Holds up the outermost point of an overhead rail's bend.

- Datum: x outward from the centreline of a cross arm, z up from the rail's top.
- Inner support: the cross arm, a 30 x 30 mm square tube from z = 0 to 30, with edges rounded to 4 mm. The part may rest on top of it.
- Outer end: the upright leg of a steel angle, 40 mm wide, from z = 0 to 25, with its inner face at x = 358.
- The rail's flange starts at x = 362, with its top at z = 0.
- Load: 360 N downward at x = 385, from one carrier under proof load.
- Overall height above the rail should stay low.
- Damp air with chemical splashes; 10 a year.

This is a cantilever from the cross arm's outer face, at x = 15, so the lever to the load is 370 mm and the moment 133 N m. A 30 x 30 x 2 mm tube has a section modulus of about 1,800 mm³, which gives some 75 MPa in S235 even if the rail itself helps with nothing.

The tube must start on top of the arm and end beside the rail's flange. It therefore slopes down by 6 degrees. The outer end is cut at the same 6 degrees, so that it meets the upright leg squarely for welding. The inner end stays square. The tube rests on the arm's outer edge and reaches back to about its inner face, where the weld bridges a gap of some 3 mm.

At 375 mm long, it takes two saw cuts and no drilling. It is powder coated together with the frame it is welded to.

The model, in CadQuery:

```python
"""Outrigger, drawn level about the tube's middle: x runs toward the bevelled outer end, z is up.

In place it slopes down by 6 degrees, and the middle of its outer end lies at x = 358, z = 8.6 from the brief's datum.
"""

from math import radians, tan
import cadquery as cq

ARM_TUBE = (30, 30, 2)
OUTRIGGER_L, OUTRIGGER_SLOPE = 375, 6


def rounded_bar(width, height, radius, start, length):
    return (
        cq.Workplane("YZ", origin=(start, 0, 0))
        .rect(width, height)
        .extrude(length)
        .edges("|X")
        .fillet(radius)
    )


width, height, wall = ARM_TUBE
length = OUTRIGGER_L
bevel = height * tan(radians(OUTRIGGER_SLOPE))

outer = rounded_bar(width, height, 2 * wall, -length / 2, length + height)
bore = rounded_bar(width - 2 * wall, height - 2 * wall, wall, -length / 2, length + height)

end_cut = (
    cq.Workplane("XZ")
    .polyline(
        [
            (length / 2 + bevel, -height),
            (length / 2 + 2 * height, -height),
            (length / 2 + 2 * height, height),
            (length / 2 - bevel, height),
        ]
    )
    .close()
    .extrude(width, both=True)
)

result = outer.cut(bore).cut(end_cut)
```
